When a robot's axis overruns, this pin stops it by bending, and is then replaced on site from its free end. One stands in the base, which has room for a 75 mm deep seat and 48 mm of pin outside it; two stand in the turret, with 63 mm of seat and 60 mm outside. A polyurethane sleeve, 48 mm across, surrounds the free length and must stay on. The blow comes sideways, on the sleeve, about 37 mm from the seat's mouth at the base and 50 mm at the turret. What strikes the pin reaches past its free end, so it covers the head too. At the turret the pin must not give way below 120 kN, the push of the drive's peak and the weight together, and must absorb 2.9 kJ; at the base it absorbs 3.7 kJ. The year's need is 360.

One pin can serve all three places, because 75 + 48 and 63 + 60 both make 123 mm. It is only pressed in to a different depth.

A 36 mm pin of 42CrMo4, ordered with about 900 MPa of yield, bends fully at 36³/6 x 900 = 7.0 kN m. At 50 mm that is 140 kN, safely over 120, and 2.9 kJ then takes 21 mm of bending. At the base it gives way near 190 kN. Its skin yields sooner, at π x 36³/32 x 900 = 4.1 kN m, so a push of more than 82 kN at the turret already leaves a slight bend.

Those 140 kN hold only while the sleeve takes the blow. It stands just 2 mm proud of the steel head, and a fully round head would then be hit 58 mm from the turret's mouth: the pin would bend at 7.0/0.058 = 121 kN, with nothing in hand, and at the base near 150. So the head has two flats, 30 mm across, which face the blows; the rest of the head still keeps the sleeve on. Flats 36 mm across, level with the shank, would have to face the blow exactly. At the base it comes about 7° askew, from either side, and their corner would stand 1.4 mm proud of the shank. At 30 mm the head stays behind the shank up to 12° askew, which leaves the fitter 5° at the base. There the flats are set along the line to the waist's axis, and at the turret along the face that strikes the pin. A crash test must still confirm both the 140 kN at the turret and the 190 at the base.

The pin is turned from bar, its flats are milled and its seat is ground, 0.04 mm over size for the press fit. A 44 mm head keeps the sleeve on, yet stays inside the sleeve's 48 mm, so the rubber is hit first. An M16 thread, 24 mm deep from the head's face, takes the puller. The press fit can hold the pin with some 75 kN, close to the 82 that even a class 12.9 M12 screw bears, and a bent pin is pulled askew; a 12.9 M16 screw bears 150 kN. The drilled hole ends 16 mm outside the seat's mouth at the base, and further out at the turret, so the pin bends where it is solid.

CAD program (CadQuery, mm):

```python
"""Stop pin; z = 0 is the seat's mouth at the base. At the turret the mouth lies at z = -12."""

from math import radians, tan
import cadquery as cq

LEAD_IN = 1
PRESS = 0.04                    # the pin's oversize on its diameter, for the press fit
PITCH = {3: 0.5, 4: 0.7, 5: 0.8, 6: 1, 8: 1.25, 10: 1.5, 12: 1.75, 16: 2, 20: 2.5}
TAP_DRILL = {3: 2.5, 4: 3.3, 5: 4.2, 6: 5, 8: 6.8, 10: 8.5, 12: 10.2, 16: 14, 20: 17.5}
MAIN_STOP = (36, 48, 48, 75)    # a stop pin: its diameter and its buffer's, its length outside and inside its casting
STOP_HEAD, STOP_PULLER = (4, 4), (16, 24)  # the head's height and overhang; the thread that draws a bent pin out
STOP_FLATS = 30                 # across the head's flats, which face the blows along y and leave them to the sleeve


def turned(*corners):
    """A piece that is round about z, from its half section (radius, z)."""
    return cq.Workplane("XZ").polyline(corners).close().revolve(360, (0, 0, 0), (0, 1, 0))


def drill_depth(d, depth):
    return depth + round(2 * PITCH[d] + 0.4)


def tapped(d, depth):
    """A blind tapped hole from z = 0 down."""
    core, deep = TAP_DRILL[d] / 2, drill_depth(d, depth)
    return turned((0, 0), (d / 2, 0), (d / 2, -depth), (core, -depth), (core, -deep), (0, -deep - core / tan(radians(59))))


def stop_profile(d, out, seat):
    """From the pressed end to the head."""
    r, head, under = (d + PRESS) / 2, d / 2 + STOP_HEAD[1], out - STOP_HEAD[0]
    return [(r - LEAD_IN, -seat), (r, LEAD_IN - seat), (r, under), (head, under), (head, out - 1), (head - 1, out)]


d, buffer, out, seat = MAIN_STOP

flats = (
    cq.Workplane("XY", origin=(0, 0, out))
    .pushPoints([(0, way * (STOP_FLATS / 2 + 10)) for way in (1, -1)])
    .box(buffer, 20, 2 * STOP_HEAD[0])
)

pin = (
    turned((0, -seat), *stop_profile(d, out, seat), (0, out))
    .cut(tapped(*STOP_PULLER).translate((0, 0, out)))
    .cut(flats)
)

result = pin
```
